- Bonds the outboard face of a drone's right keel to its carbon belly skin.
- Datum: nose tip; y aft, heights above level ground.
- Keel: upright 4 mm plywood, outboard face 357 mm right of the centre line.
- Skin's inside there: height about 695 at y = 700, 666 at 1,000, 679 at 1,300 and 764 at 1,908. It rises outboard by roughly 12 degrees at mid-length.
- A 6 mm bulkhead crosses at y = 1,180; it can stand back from the skin locally.
- Another bonded angle begins at y = 1,910.
- Load: half the cargo's 1,860 N, passed between keel and skin.
- Needed: 6 a year.

A plywood edge alone gives a 4 mm glue line, so the joint needs an angle with a land on each surface. The skin curves along its length and meets the keel at a changing angle. I therefore lay up carbon twill in the skin's own mould, against a fence that stands where the keel will. A straight metal angle would not follow.

The laminate is 1 mm thick with a 3 mm corner. The foot is 20 mm wide on the skin and the leg has 14 mm of flat on the keel. Over 1,208 mm, 930 N on the leg averages 930/(14 x 1,208) = 0.055 MPa, which leaves room for local peaks.

At the bulkhead a notch takes the upright leg, the corner and the first 6 mm of the foot. The rest of the foot runs on beneath, so the flange stays one piece. It ends at y = 1,908, just short of the next angle.

The model, in CadQuery:

```python
"""Right lower keel flange. Its own axes: x forward from the nose tip, so it lies at x = -700 to -1908 (the brief's y with its sign turned); y up from the ground; z outboard from the middle of the keel's thickness, 355 right of the centre line."""

import math
import cadquery as cq

SKIN = 1.5  # sandwich: 160 g twill at 45 degrees each side of 1.2 foam, 0.75 kg/m2; glass plies replace the core at edges and screws
LAMINATE = 1  # of flaps, sills, joining strips and flanges: two plies of 120 g on a bulking mat, 0.5 kg/m2
PLY, THIN_PLY = 6, 4  # ribs and panels of birch aircraft plywood
BOND = 0.15
FLANGE_R = 3
BODY_FLANGE = (20, 14)
LAP = 0.1  # between sheets that lie on each other
JOINT_X, WING_TIP_X = 1300, 3510
BODY_ROWS = [
    (0, 0, 2900, 790, 960, 298, 238),
    (100, 64, 2894, 791, 960, 296, 232),
    (200, 215, 2874, 797, 962, 288, 217),
    (350, 495, 2820, 826, 967, 256, 199),
    (520, 835, 2730, 878, 974, 200, 181),
    (705, 1150, 2618, 930, 981, 144, 165),
    (900, 1400, 2525, 967, 986, 101, 137),
    (1100, 1590, 2488, 984, 988, 69, 92),
    (JOINT_X, 1735, 2535, 990, 990, 56, 56),
]  # NACA four-digit thickness
WING_ROWS = [BODY_ROWS[-1], (WING_TIP_X, 3170, 3788, 1102, 1156, 32, 32)]  # 5 degrees of washout trim the tailless wing
KEEL_X = 355
KEEL_FLANGE_Y, BATTEN_END = 700, 1908  # where the keels' flanges begin; they and the battens end at the front beam's flange
BAY_BULKHEAD_Y = 1180


def lerp(a, b, f):
    return a + (b - a) * f


def spaced(a, b, n):
    return [lerp(a, b, k / n) for k in range(n + 1)]


def fair(xs, ys, first, last):
    """A draughtsman's spline through the points, with the given slopes at its ends."""
    n = len(xs) - 1
    h = [b - a for a, b in zip(xs, xs[1:])]
    d = [(b - a) / w for a, b, w in zip(ys, ys[1:], h)]
    m = [first, *d[1:], last]
    for _ in range(40):
        for i in range(1, n):
            m[i] = (3 * (h[i] * d[i - 1] + h[i - 1] * d[i]) - h[i] * m[i - 1] - h[i - 1] * m[i + 1]) / (2 * (h[i - 1] + h[i]))

    def value(x):
        i = sum(start <= x for start in xs[1:-1])
        t = (x - xs[i]) / h[i]
        return (1 + 2 * t) * (1 - t) ** 2 * ys[i] + t * t * (3 - 2 * t) * ys[i + 1] + h[i] * t * (1 - t) * ((1 - t) * m[i] - t * m[i + 1])

    return value


def slopes(a, b):
    return [(q - p) / (b[0] - a[0]) for p, q in zip(a[1:], b[1:])]


def naca(u):
    """Share of the full thickness at u squared of the chord."""
    return 2.969 * u - 1.26 * u**2 - 3.516 * u**4 + 2.843 * u**6 - 1.036 * u**8


def even_spline(points):
    return cq.Edge.makeSpline(points, parameters=list(range(len(points))))


PLACES, *COLUMNS = zip(*BODY_ROWS)
CURVES = [fair(PLACES, column, 0, last) for column, last in zip(COLUMNS, slopes(*WING_ROWS))]


def outer(x, u):
    """The point at u on the body's underside; u runs from nose to tail."""
    nose, tail, z0, z1, _, down = [curve(x) for curve in CURVES]
    return x, lerp(nose, tail, u * u), lerp(z0, z1, u * u) - (down * naca(u) + lerp(LAP, SKIN + BOND / 2, u * u))


def normal(x, u):
    p = [v - w for v, w in zip(outer(x + 0.01, u), outer(x - 0.01, u))]
    q = [v - w for v, w in zip(outer(x, u + 1e-5), outer(x, u - 1e-5))]
    n = (p[1] * q[2] - p[2] * q[1], p[2] * q[0] - p[0] * q[2], p[0] * q[1] - p[1] * q[0])
    return [-v / math.hypot(*n) for v in n]


def point(x, u, depth):
    """The same, at a depth under the surface."""
    _, ny, nz = normal(x, u)
    _, y, z = outer(x, u)
    share = depth / (ny * ny + nz * nz)
    return x, y - ny * share, z - nz * share


def height(x, y, depth):
    low, high = 0, 1
    for _ in range(20):
        u = (low + high) / 2
        low, high = (u, high) if point(x, u, depth)[1] < y else (low, u)
    return point(x, u, depth)[2]


def below(a, out, depth):
    """The point so far out from the web's face, and so deep under the bond to the skin."""
    w = THIN_PLY / 2 + BOND + out
    return cq.Vector(-a, height(KEEL_X + w, a, SKIN + BOND + depth), w)


def section(a, depth):
    width, leg = BODY_FLANGE
    r = FLANGE_R - depth
    centre = below(a, FLANGE_R, FLANGE_R)
    turn = math.atan2(1, centre.y - below(a, FLANGE_R + 1, FLANGE_R).y)
    corner = [centre - cq.Vector(0, math.sin(angle), math.cos(angle)) * r for angle in spaced(0, turn, 4)[:-1]]
    land = [below(a, w - r * math.cos(turn), depth) for w in spaced(FLANGE_R, width + FLANGE_R * math.cos(turn), 3)]
    return [
        cq.Edge.makeLine(corner[0] + cq.Vector(0, leg, 0), corner[0]),
        even_spline(corner + land[:1]),
        even_spline(land),
    ]


def outline(a):
    """The closed section of the sheet."""
    top, under = section(a, 0), section(a, LAMINATE)
    return cq.Wire.assembleEdges(
        [
            *top,
            cq.Edge.makeLine(top[-1].endPoint(), under[-1].endPoint()),
            *under[::-1],
            cq.Edge.makeLine(under[0].startPoint(), top[0].startPoint()),
        ]
    )


flange = cq.Workplane(obj=cq.Solid.makeLoft([outline(a) for a in spaced(KEEL_FLANGE_Y, BATTEN_END, 20)]))

# Its leg on the web is notched for the bulkhead that crosses it
width, leg = BODY_FLANGE
inner = below(BAY_BULKHEAD_Y, 2 * FLANGE_R, LAMINATE / 2)
notch = (
    cq.Workplane("XY", origin=(inner.x, inner.y, inner.z - width))
    .rect(PLY + 2, 6 * leg)
    .extrude(width)
)

result = flange.cut(notch)
```
